A fixed passage has to lead the cable harness up through the grease-filled waist of a robot. No grease may reach the cables.

Heights count from the seat face in the base. Below it the base has a 90 H7 bore, 35 mm deep and open at the bottom, with a 1 mm chamfer at its mouth. Above it there is a hollow 138 mm across, up to 20 mm high. From 20 to 162 mm a sleeve of 96 mm bore spins round the passage at up to 520 rpm. From 166 to 178 mm sits a lip seal for a 90 mm shaft; it turns with the turret at up to 85°/s. From there to 190 mm the turret's opening is 94 mm wide. A plastic liner, 79.5 mm outside, is dropped in from above, and its 88 mm collar rests on the passage's top at 185 mm. We need 200 a year.

The seal wants a 90 mm running surface and the liner an 80 mm bore, which leaves a 5 mm wall. I turn it from thick-walled S355 tube, 218 mm long.

The lower 33 mm is a press fit, 90.08 mm in the 90 H7 bore, so it needs no screws in a place that nobody can reach and leaves the grease no gap. A collar of 100 mm, 8 mm high, lands on the seat face and sets the height. It lies in the wide hollow, below the spinning sleeve. A collar of 94 mm would have almost nothing to land on: its own chamfer would leave the underside flat out to 92.04 mm, and the chamfer of the bore reaches 92 mm, so the land would be 0.02 mm wide. At 100 mm the underside is flat out to 98 mm, which gives a land of 3 mm and still fits the hollow. Above it the tube is 90 mm, 3 mm clear of the sleeve all round and 2 mm clear of the turret's opening.

The seal's land needs grinding, because a turned surface would wear the lip. The top has a taper from 85.5 to 90 mm over a length of 4 mm, with its edges rounded, over which the seal has to slide when the turret goes on, and a flat rim that carries the liner's collar. A 1 mm chamfer would be too short and steep: it would start at 88 mm, about the width of the free lip, and could cut the lip or turn it over, which would let grease up to the cables. The taper stays 3 mm above the seal, and leaves the liner a flat rim about 1.5 mm wide. The liner then goes in after the turret, or its 88 mm collar would catch the lip. Nothing but the seal touches the land, so it can have the same nominal size as the bore below.

The model, in CadQuery:

```python
"""Cable tube. Here z counts from the underside of the base, so the seat face is at z = 240."""

import cadquery as cq

LARGE_PRESS = 0.08

WAIST_SEAT_Z = 240
WAIST_MOTOR_Z = 430
TUBE_D, TUBE_BORE = 90, 80
BASE_DECK = 205

TUBE_TOP = WAIST_MOTOR_Z - 5
SEAL_TAPER_D, SEAL_TAPER_L = 85.5, 4  # at the top, where the seal's lip slides on

low, high = BASE_DECK + 2, TUBE_TOP
edge = 1  # the lead-in at each end of a step
press_r = (TUBE_D + LARGE_PRESS) / 2
flange_r = (TUBE_D + 10) / 2
flange_top = WAIST_SEAT_Z + 8
taper_z = high - SEAL_TAPER_L

part = (
    cq.Workplane("XZ")
    .polyline([
        (0, low),
        (press_r - edge, low),
        (press_r, low + edge),
        (press_r, WAIST_SEAT_Z),
        (flange_r - edge, WAIST_SEAT_Z),
        (flange_r, WAIST_SEAT_Z + edge),
        (flange_r, flange_top - edge),
        (flange_r - edge, flange_top),
        (TUBE_D / 2, flange_top),
        (TUBE_D / 2, taper_z),
        (SEAL_TAPER_D / 2, high),
        (0, high),
    ])
    .close()
    .revolve(360, (0, 0, 0), (0, 1, 0))
)

part = part.edges("%CIRCLE").filter(lambda e: abs(e.Center().z - taper_z) < 0.01).fillet(1)
part = part.faces(">Z").edges("%CIRCLE").fillet(0.5)

# the bore, with a lead-in at both ends
part = part.faces(">Z").workplane(origin=(0, 0, high)).hole(TUBE_BORE)
part = part.edges("%CIRCLE").filter(lambda e: abs(e.radius() - TUBE_BORE / 2) < 0.01).chamfer(edge)

result = part
```
